Where a thick cable plugs into a humanoid's hip drive, something must hold it so that its swinging never works the plug. The bracket sits on the thigh's hollow journal. Origin: hip axis, at the journal's end face; x outward, z up.

- Journal: 40 mm in diameter, M4 threads at y = ±8, z = −8.
- Round it, out to x = 6.5, turns a cheek with a 48 mm bore.
- Plug: 14 mm wide, 10.4 mm high, centred at z = 12, ending at x = 10. It must pull out freely.
- Cable: 10 mm, along x at z = 12.
- Clip: 12 mm wide, centred at x = 18.5. It holds the cable's axis 6.8 mm above its seat, and its M5 screw stands 13 mm to one side, the other side on the other leg.
- 200 a year.

The clip fixes the height of the seat: 12 − 6.8 = 5.2 mm above the axis. That puts a shelf just under the plug, with 1.6 mm between them, so the plug slides out over it once the clip is open.

The shelf is 8 mm thick, which gives the M5 thread a good hold, and reaches 24.5 mm out to carry the clip's whole width. It grows from a 5 mm foot that lies on the journal's end. The two M4 heads sit below the shelf, where a key reaches them straight on.

What lies inside the turning cheek has to clear its bore. At 40 mm wide, the farthest corner lies 20.7 mm from the axis against a radius of 24 mm.

A thread on each side of the cable lets one part serve both legs. It is milled from a small 6061 block, since a bent sheet would be too thin for the threads.

CAD program (CadQuery, mm):

```python
"""Hip loom bracket. On the end of the thigh's journal; its shelf runs under the pitch module's plug and carries the loom's clip.

Here x counts from the leg's middle plane, so the journal's end face lies at x = 54.5; y and z are the brief's."""

import cadquery as cq

CLEAR = {2: 2.4, 2.5: 2.9, 3: 3.4, 4: 4.5, 5: 5.5, 6: 6.6}  # ISO 273 medium
BEARINGS = {"6801": (12, 21, 5), "6803": (17, 26, 5), "6804": (20, 32, 7), "6808": (40, 52, 7)}
BEARING_PLAY = 0.5
CLIPS = {9: (13, 5.03, 283), 6: (11.5, 4, 275)}  # DIN 3016 P-clips by bore: from the cable to the screw, rubber on the lower leg, degrees of it round the loop
CLIP_W = 12
CLIP_T = 0.8
CLIP_LINER = 1.5
CLIP_SQUEEZE = 1

PLUG_Y = 12
LOOM_D = 10
YOKE_IN = 47
HIP_CLIP_X = 73
BRACKET_T = 8
BRACKET_FOOT = 5
BRACKET_HALF = 20
HIP_BRACKET_SCREWS = [(8, -8), (-8, -8)]
JOURNAL_END = YOKE_IN + BEARINGS["6808"][2] + BEARING_PLAY


def clip_height(d):
    """Of a cable's axis over the face that its clip lies on."""
    return (d - CLIP_SQUEEZE) / 2 + CLIP_LINER + CLIP_T


def clip_holes(along):
    """For a loom's clip: one serves on the left leg, the other on the right."""
    return [(along, s * CLIPS[LOOM_D - CLIP_SQUEEZE][0]) for s in (1, -1)]


top, end = PLUG_Y - clip_height(LOOM_D), HIP_CLIP_X + CLIP_W / 2
journal_face = cq.Workplane("YZ", origin=(JOURNAL_END, 0, 0))

foot = (
    journal_face
    .polyline([
        (10, -14), (BRACKET_HALF, top - BRACKET_T), (BRACKET_HALF, top),
        (-BRACKET_HALF, top), (-BRACKET_HALF, top - BRACKET_T), (-10, -14),
    ])
    .close()
    .extrude(BRACKET_FOOT)
    .edges("|X").edges("<Z").fillet(4)
)
shelf = (
    cq.Workplane("XY", origin=(JOURNAL_END, 0, top - BRACKET_T))
    .box(end - JOURNAL_END, 2 * BRACKET_HALF, BRACKET_T, centered=(False, True, False))
)
bracket = (
    foot.union(shelf)
    .copyWorkplane(journal_face)
    .pushPoints(HIP_BRACKET_SCREWS)
    .circle(CLEAR[4] / 2)
    .cutBlind(BRACKET_FOOT)
    .copyWorkplane(cq.Workplane("XY", origin=(0, 0, top)))
    .pushPoints(clip_holes(HIP_CLIP_X))
    .hole(5)
)

result = bracket
```
